Backbone of a two-wheeled sorting robot. Datum: robot centre, top face, 22 mm above the floor; X forward, Y left.

- Axle blocks at (0,±119.5): from each centre, M5 (27,5),(−27,−5); 4 mm dowels (27,−6),(−27,6).
- Tilt frame, M5: X ±19, Y 40/65/90.
- Caster pivot: M5 (−91,0),(−79,0); dowels (−100,0),(−70,0).
- Caster supports, M6: (±185,±52).
- Shell, M4: (±120,±172),(±218,±62),(±192,±112),(±61,−158),(−68,168),(−132,168),(±219,±128).
- Cable posts, M4: (±58,−14),(±58,−104).
- Brackets, M4: (217,±44),(±159,−46),(±159,−66).
- Charge contacts, M4: (−223,±85),(−149,±85); terminals between them.
- Board standoffs, 4.2 mm: X ±72/±180, Y ±103/±159; X 78/134, Y −8/80.
- Battery, 58 wide at Y −56; 20 mm straps at X ±100.

Keep clear: wheels, 100 wide beyond Y ±132; caster housings, 83 across at (±185,0); camera funnel, 95 × 61 at centre; shell inside, 491 × 375.

Load: 800 N centrally, or a hard 5 kg parcel that falls 100 mm onto the tray; tyres 333 apart. 2,000 yearly.

Nearly everything stands on one flat face, so I use flat plate: 6061-T6, 6.35 mm thick, 480 × 364 mm. The laser cuts outline and windows. All holes are drilled in one set-up, which keeps axle blocks, tilt frame and caster pivot true to each other.

The critical section runs lengthwise through the centre, where caster holes, camera opening and pivot holes leave about 195 mm of metal. With 800 N at mid-span, 400 × 166.5 = 66,600 Nmm; over 195 × 6.35² / 6 = 1,310 mm³ that is 51 MPa, before the holes raise it locally. The falling parcel is harder on the plate: it brings 5 × 9.81 × 100 = 4,905 Nmm, and the plate sags about 0.2 mm under 49 N, which is 245 N/mm. If the plate takes it all, the force peaks at about √(2 × 245 × 4,905) = 1,550 N, which gives 99 MPa in this section and some 180 MPa at the holes. 6061-T6 yields at 240 MPa, so it holds. A 4.76 mm plate would sag 2.4 times as much.

The thickness also gives M5 screws eight turns of thread, so they need no nuts.

Notches 100 mm wide clear the wheels and 84 mm holes the caster housings. Four 108 × 56 mm windows under the corner boards save mass where little load passes. Small ears carry the outermost shell posts, and slots let the battery straps through.

The part in build123d (millimetres):

```python
"""Base plate. Z = 0 is its underside; the top face, the brief's datum, lies at Z = 6.35."""

import math
from build123d import *

LENGTH, WIDTH, SIDE_FLAT = 500, 384, 240
SIDE_R, CORNER_R, END_R = 300, 70, 450
WALL = 3
NICHE_INSET = 12
NICHE_ANGLE = 17
ARCH_W = 88
HOUSING_T = 2.5
HEAVY = 6.35
THICK = 9.53
WHEEL_D = 78
CUP_Y = 141
AXLE_ENDS = (-34, 47)
AXLE_GRIP = 25
BASE_TOP, BASE_T, BASE_INSET, WELL_Y = 22, HEAVY, 10, 132
BASE_Z = BASE_TOP - BASE_T
BASE_WINDOW, BASE_EAR_R = (108, 56, 20), 6  # windows under the four corner boards, where the plate carries little
TUB_SCREWS = [(sx * x, sy * y) for x, y in ((120, 172), (218, 62)) for sx in (1, -1) for sy in (1, -1)]
PILLARS = [(sx * x, y) for x, y in ((192, 112), (192, -112), (61, -158)) for sx in (1, -1)]
HINGE_PILLARS = [(-68, 168), (-132, 168)]
BLOCK_Y = CUP_Y + AXLE_ENDS[0] + AXLE_GRIP / 2
BLOCK_SCREWS = [(27, 5), (-27, -5)]
BLOCK_DOWELS = [(27, -6), (-27, 6)]
DOWEL_D = 4
FRAME_SCREWS = [(x, y) for x in (-19, 19) for y in (40, 65, 90)]
CASTER_X = 185
CASTER_H = 55
CASTER_WELL_D = 78
POST_Y = 52
SWING_L = 100
PIVOT = (SWING_L - CASTER_X, 0, CASTER_H + THICK / 2)
CLEVIS_SCREWS, CLEVIS_DOWELS = [(0, 6), (0, -6)], [(0, 15), (0, -15)]
BATTERY = (290, 58, 88)
BATTERY_Y = -56
STRAP_X = 100
STRAP_SLOT = (26, 7, 3)
STOP_SCREWS = [(14, 10), (14, -10)]
CONTACT_X, CONTACT_PITCH = -186, 170  # each strip has its own lane, 43 from the casters' sweep and 53 from a tyre
CONTACT_HOLES = [(18, 0), (-18, 0)]
INSULATOR_SCREWS = [(37, 0), (-37, 0)]
CONTACT_WINDOW = (50, 14)
LOOM_X = 58
LOOM_Y = (-14, -104)
LOOM_POSTS = [(x, y) for y in LOOM_Y for x in (LOOM_X, -LOOM_X)]
FUNNEL_OPENING = (99, 64, 21)
RANGER_X = 231
RANGER_FEET = [(14, 44), (14, -44)]
BOARD_L = {"Driver board": 116, "Power board": 116, "Main board": 96}
BOARD_W = 64
BOARD_MARGIN = 4
STANDOFF_D = 4.2
STANDOFF_L = 14
BOARD_Z = BASE_Z + STANDOFF_L
BOARDS = {"Driver board-1": (126, 131, 0), "Driver board-2": (126, -131, 180), "Driver board-3": (-126, 131, 0),
          "Power board-1": (-126, -131, 0), "Main board-1": (106, 36, 90)}


def apex(a, b, from_a, from_b):
    """The point to the right of the line a-b at the given distances from its ends."""
    a, b = Vector(a), Vector(b)
    span = (b - a).length
    angle = math.degrees(math.acos((span ** 2 + from_a ** 2 - from_b ** 2) / (2 * span * from_a)))
    return a + (b - a).normalized().rotate(Axis.Z, -angle) * from_a


def grid(dx, dy):
    return [(sx * dx / 2, sy * dy / 2) for sx in (1, -1) for sy in (1, -1)]


def board_holes(name):
    return grid(BOARD_L[name] - 2 * BOARD_MARGIN, BOARD_W - 2 * BOARD_MARGIN)


SIDE_CENTRE, END_CENTRE = Vector(SIDE_FLAT / 2, WIDTH / 2 - SIDE_R), Vector(LENGTH / 2 - END_R, 0)
CORNER_CENTRE = apex(SIDE_CENTRE, END_CENTRE, SIDE_R - CORNER_R, END_R - CORNER_R)
BLOCK_AT = [Pos(0, side * BLOCK_Y, BASE_TOP) for side in (1, -1)]
STOP_AT = [Pos(0, BATTERY_Y, BASE_TOP) * Rot(Z=turn) * Pos(BATTERY[0] / 2, 0) for turn in (0, 180)]
CLEVIS_AT = Pos(PIVOT[0], 0, BASE_TOP) * Rot(Z=90)
NICHE_AT = [Rot(Z=turn) * Pos(END_CENTRE) * Rot(Z=side * NICHE_ANGLE) * Pos(END_R - NICHE_INSET, 0) for turn in (0, 180) for side in (1, -1)]
CONTACT_AT = [Pos(CONTACT_X, side * CONTACT_PITCH / 2) for side in (1, -1)]
RANGER_AT = Pos(RANGER_X, 0, BASE_TOP) * Rot(Z=180)


def spots(places, points):
    """Where points of placed pieces lie in plan."""
    return [tuple((place * Pos(*point)).position)[:2] for place in places for point in points]


BRACKET_SCREWS = spots([RANGER_AT], RANGER_FEET) + spots(STOP_AT, STOP_SCREWS)
CONTACT_BLOCK_SCREWS, CONTACT_SCREWS, TERMINALS = (spots(CONTACT_AT, points) for points in (INSULATOR_SCREWS, CONTACT_HOLES, [(0, 0)]))
POSTS, GUIDES = ([(x, y) for y in (POST_Y, -POST_Y)] for x in (CASTER_X, -CASTER_X))
NICHES = spots(NICHE_AT, [(0, 0)])
BASE_THREADS = {4: PILLARS + HINGE_PILLARS + NICHES + LOOM_POSTS + BRACKET_SCREWS + CONTACT_BLOCK_SCREWS + TUB_SCREWS,
                5: spots(BLOCK_AT, BLOCK_SCREWS) + FRAME_SCREWS + spots([CLEVIS_AT], CLEVIS_SCREWS), 6: POSTS + GUIDES}
DOWELS = spots(BLOCK_AT, BLOCK_DOWELS) + spots([CLEVIS_AT], CLEVIS_DOWELS)
BOARD_AT = {name: Pos(x, y, BOARD_Z) * Rot(Z=turn) for name, (x, y, turn) in BOARDS.items()}
STANDOFFS = [spot for name, at in BOARD_AT.items() for spot in spots([at], board_holes(name[:-2]))]


def plan(inset):
    """The shell's outline from above: flat sides, long arcs, round corners and bowed ends."""
    to_side, to_end = (CORNER_CENTRE - SIDE_CENTRE).normalized(), (CORNER_CENTRE - END_CENTRE).normalized()
    flat = Vector(SIDE_FLAT / 2, WIDTH / 2 - inset)
    side, end = (CORNER_CENTRE + way * (CORNER_R - inset) for way in (to_side, to_end))
    with BuildSketch() as outline:
        with BuildLine():
            RadiusArc(flat, side, SIDE_R - inset)
            RadiusArc(side, end, CORNER_R - inset)
            mirror(about=Plane.XZ)
            RadiusArc(end, (end.X, -end.Y), END_R - inset)
            mirror(about=Plane.YZ)
            for y in (flat.Y, -flat.Y):
                Line((-flat.X, y), (flat.X, y))
        make_face()
    return outline.sketch


def base_outline():
    with BuildSketch() as outline:
        add(plan(BASE_INSET))
        with Locations(*NICHES):
            Circle(BASE_EAR_R)
        fillet(outline.vertices().filter_by(lambda v: any(abs(math.dist((v.X, v.Y), at) - BASE_EAR_R) < 0.01 for at in NICHES)), 2)
        with GridLocations(0, 2 * WELL_Y + WHEEL_D, 1, 2):
            RectangleRounded(ARCH_W + 4 * WALL, WHEEL_D, 5, mode=Mode.SUBTRACT)
        with GridLocations(2 * CASTER_X, 0, 2, 1):
            Circle(CASTER_WELL_D / 2 + HOUSING_T + 0.5, mode=Mode.SUBTRACT)
        RectangleRounded(*FUNNEL_OPENING, mode=Mode.SUBTRACT)
        with Locations(*CONTACT_AT):
            RectangleRounded(*CONTACT_WINDOW, 4, mode=Mode.SUBTRACT)
        with Locations((0, BATTERY_Y)), GridLocations(2 * STRAP_X, BATTERY[1] + STRAP_SLOT[1], 2, 2):
            RectangleRounded(*STRAP_SLOT, mode=Mode.SUBTRACT)
        with Locations(*[(x, y) for name, (x, y, _) in BOARDS.items() if name != "Main board-1"]):
            RectangleRounded(*BASE_WINDOW, mode=Mode.SUBTRACT)
    return outline.sketch


with BuildPart() as base:
    extrude(base_outline(), BASE_T, dir=(0, 0, 1))
    for d, places in ((DOWEL_D, DOWELS), (STANDOFF_D, STANDOFFS), *BASE_THREADS.items()):
        with Locations(*places):
            Hole(d / 2)

result = base.part
```
